A welded cart frame isn't machined, so its four wheels won't all touch level rails by themselves. This piece sets the height at one bearing. It lies between a flat steel plate, 60 mm wide, and the foot of a pillow block, 206 × 60.

From the middle of the foot, two M16 bolts pass at 79.5 mm to each side, on the foot's centreline. The gap is nominally 1.5 mm; the fitter must be able to choose anything from 0.5 to 2.5 in steps. He changes the piece from the cart's middle, with the bolts slackened but still in. On the far side a wheel turns 6 mm beyond the foot's edge.

The joint carries 9.1 kN in compression and is then bolted tight. Dry, dusty hall; it should not rust. The carts use 160 a year, plus the spare thicknesses.

Since the bolts stay in, the holes have to be slots open at the leading edge, the one that faces the wheel as the shim is pushed in. They are 18 mm wide for M16 bolts, 159 apart, and end in a half circle on the bolts' centreline. The shim therefore stops by itself when it is in place.

The outline takes the foot's size, 206 × 60, with 4 mm corners. That supports the foot everywhere but at the slots, and keeps 6 mm from the wheel, or 5 mm when the shim is pushed in until its slots' ends touch the bolts.

Laser-cut galvanised sheet suits this well: sheet thickness is the adjustment, the zinc protects the faces, and no paint upsets the height. The normal piece is 1.5 mm; the same cutting file run on other sheet from 0.5 to 2.5 makes the set.

CAD program (CadQuery, mm):

```python
"""Bearing shim. Slides in from the cart's middle, past the slackened bolts."""

import cadquery as cq

UCP_L = 206  # length of the foot
UCP_A = 60  # width of the foot
UCP_E = 159  # bolt spacing
SHIM_T = 1.5  # picked from 0.5 to 2.5, so that all four wheels bear on level rails
BEARING_BOLT = 16

slots = (
    cq.Workplane("XY", origin=(0, UCP_A / 2, 0))
    .rarray(UCP_E, 1, 2, 1)
    .slot2D(UCP_A + BEARING_BOLT + 2, BEARING_BOLT + 2, 90)
    .extrude(SHIM_T)
)

shim = (
    cq.Workplane("XY")
    .box(UCP_L, UCP_A, SHIM_T, centered=(True, True, False))
    .edges("|Z")
    .fillet(4)
    .cut(slots)
)

result = shim
```
